- Fills a window in the face of a plastic fairing on a robot's deck, and lets air through.
- The window's recess is a right-angled triangle with legs of 143.1 and 107.0 mm, 1.9 mm deep. A ledge 5 mm wide runs round it inside; the part is bonded there and must end flush.
- The fairings come in mirrored pairs, and one pattern should fit both.
- People can touch it. Indoor use, with wiping.
- Ten a year, bought in together with similar parts for the same robot.

The recess is 1.9 mm deep, but a sheet just as thick would not end flush: a powder coat of about 0.08 mm a face and 0.24 mm of adhesive would leave it 0.4 mm proud. So the sheet is 1.5 mm thick: 1.5 + 0.16 + 0.24 = 1.9 mm. I choose 5052 aluminium. A flat triangle with straight edges and no folds can be turned over, which makes one pattern fit both fairings.

The outline stays 0.4 mm inside the recess on every side, which gives legs of 141.5 and 105.8 mm. That allows for the spread of a plastic fairing and a coat of paint.

For the air I take round 5 mm holes in staggered rows at 12 mm pitch, about 16 % open within the pattern. With its solid edges the piece gets 40 holes, which open 785 mm² or 10.5 % of it. A turret punch makes them with one standard tool and then parts the outline, so no die has to be bought for ten pieces. Hole centres keep at least 5 mm from the edge, which leaves 2.5 mm of metal there and keeps the sharp corners solid. Punching leaves burrs on one face, and one fairing of each pair shows that face, so it is deburred before coating. Powder coat on both faces finishes the piece.

The part in FreeCAD (millimetres):

```python
"""Front facet. The origin is the corner of the fairing's face, 5 mm outside both legs of the recess."""

from math import dist, hypot, sqrt
import FreeCAD as App
import Part
from FreeCAD import Vector

PERF_T = 1.5  # coat and adhesive take up the other 0.4 of the recess
SLOT_PLAY = 0.4
PERF_D, PERF_PITCH, PERF_MARGIN = 5, 12, 5
WING_H = 122
WING_RUN = 162
WING_FRONT = (-14, 5)  # y at the root and at the tip
WING_EDGE = 5


def inward_normals(outline):
    return [((a[1] - b[1]) / dist(a, b), (b[0] - a[0]) / dist(a, b)) for a, b in zip(outline, outline[1:] + outline[:1])]


def inset(outline, by):
    """A run of points moved to its left: inward, if it goes round counter-clockwise."""
    normals = inward_normals(outline)
    moved = []
    for (x, y), m, n in zip(outline, [normals[-1], *normals], normals):
        reach = by / (1 + m[0] * n[0] + m[1] * n[1])
        moved.append((x + (m[0] + n[0]) * reach, y + (m[1] + n[1]) * reach))
    return moved


def perforation(outline):
    """Staggered holes that fill a convex outline."""
    row = PERF_PITCH * sqrt(3) / 2
    reach = int(max(hypot(*p) for p in outline) / row) + 1
    sides = list(zip(outline, inward_normals(outline)))
    spots = [((i + j % 2 / 2) * PERF_PITCH, j * row) for j in range(-reach, reach) for i in range(-reach, reach)]
    return [
        (x, y) for x, y in spots
        if all((x - p[0]) * n[0] + (y - p[1]) * n[1] >= PERF_MARGIN for p, n in sides)
    ]


facet = [(0, 0), (hypot(WING_RUN, WING_FRONT[1] - WING_FRONT[0]), 0), (0, WING_H)]
outline = inset(facet, WING_EDGE + SLOT_PLAY)

points = [Vector(x, y, 0) for x, y in outline]
sheet = Part.Face(Part.makePolygon(points + points[:1])).extrude(Vector(0, 0, PERF_T))
holes = [Part.makeCylinder(PERF_D / 2, PERF_T + 2, Vector(x, y, -1)) for x, y in perforation(outline)]

result = sheet.cut(holes)
Part.show(result)
```
